Two parallel jaws of a small gripper close together because one pinion moves both their racks. Heights are measured down from the shoulder on the gear motor's shaft.

- Shaft: 3 mm, with a flat 1 mm from its centre, running from the shoulder to the shaft's end at 6.8 mm.
- Racks: one on each side, module 0.5, 20° pressure angle, pitch lines 3.65 mm from the axis, from 3.8 to 7.1 mm down.
- Travel: 6 mm for each jaw, in opposite directions.
- Load: 35 N at each jaw, about 0.29 N m at the shaft, held without time limit and applied afresh at every cycle.
- Assembly: a disc with an 8.7 mm hole must afterwards pass over the pinion from below.
- Quantity: 1,000 a year.

Small teeth under a standing load call for a hard surface on a tough core: 16MnCr5, turned, hobbed and case-hardened.

Fourteen teeth give a pitch radius of 3.5 mm, so 6 mm of travel takes 98°. Fewer than 17 standard teeth would be undercut. A profile shift of 0.3 module avoids that and places the rack line at 3.65 mm. The tip circle is 8.3 mm and passes the 8.7 mm hole.

The teeth are 3 mm wide. Half of 0.29 N m at 3.5 mm is 41 N, and a tooth then bends with about 41 / (3 × 0.5 × 0.33) = 83 MPa, which is low for this steel.

A 6 mm hub continues up to the shaft's shoulder, which sets the height. The bore has a broached flat to carry the torque. An M2 set screw through the hub, 5 mm above the lower face, bears on the shaft's flat and stops the pinion dropping off.

CAD program (FreeCAD, mm):

```python
"""Grip pinion. Origin on the axis, on its lower face, 6.8 mm below the shaft's shoulder; z points up to the shoulder."""

import math
import FreeCAD as App
import Part
from FreeCAD import Vector

MODULE, PRESSURE_ANGLE, BACKLASH = 0.5, 20, 0.02
PINION_TEETH = 14
PINION_SHIFT = 0.3
PINION_W = 3
PINION_HUB = dict(d=6, top=6.8, screw=5)
GRIP_DRIVE = dict(shaft=3, flat=1)


def polar(r, *angles):
    return [Vector(r * math.cos(math.radians(a)), r * math.sin(math.radians(a)), 0) for a in angles]


def flatted(d, flat, length):
    """A shaft with one flat, on +x."""
    return Part.makeCylinder(d / 2, length).cut(Part.makeBox(d, d, length, Vector(flat, -d / 2, 0)))


def tip_diameter(teeth, shift=0):
    return MODULE * (teeth + 2 + 2 * shift)


def gear(teeth, shift=0):
    """Involute teeth, the first on +x."""
    angle, pitch = math.radians(PRESSURE_ANGLE), MODULE * teeth / 2
    base, tip = pitch * math.cos(angle), tip_diameter(teeth, shift) / 2
    root, thick = tip - 2.25 * MODULE, MODULE * (math.pi / 2 + 2 * shift * math.tan(angle)) - BACKLASH
    involute = lambda a: math.tan(a) - a
    half = lambda r: math.degrees(thick / pitch / 2 + involute(angle) - involute(math.acos(min(base / r, 1))))
    radii = (root, (max(base, root) + tip) / 2 - 0.1, tip)
    edges = []
    for k in range(teeth):
        middle, step = k * 360 / teeth, 360 / teeth
        rising = [polar(r, middle - half(r))[0] for r in radii]
        falling = [polar(r, middle + half(r))[0] for r in reversed(radii)]
        crest = polar(tip, middle - half(tip), middle, middle + half(tip))
        gap = polar(root, middle + half(root), middle + step / 2, middle + step - half(root))
        for points in (rising, crest, falling, gap):
            edges.append(Part.Arc(*points).toShape())
    return Part.Face(Part.Wire(edges))


teeth = PINION_TEETH
shift = PINION_SHIFT
width = PINION_W
hub = PINION_HUB
drive = GRIP_DRIVE

part = gear(teeth, shift).extrude(Vector(0, 0, width))
part = part.fuse(Part.makeCylinder(hub["d"] / 2, hub["top"])).removeSplitter()
part = part.cut(flatted(drive["shaft"], drive["flat"], hub["top"]))
part = part.cut(Part.makeCylinder(1, hub["d"] / 2, Vector(0, 0, hub["screw"]), Vector(1, 0, 0)))  # M2

result = part
Part.show(result)
```
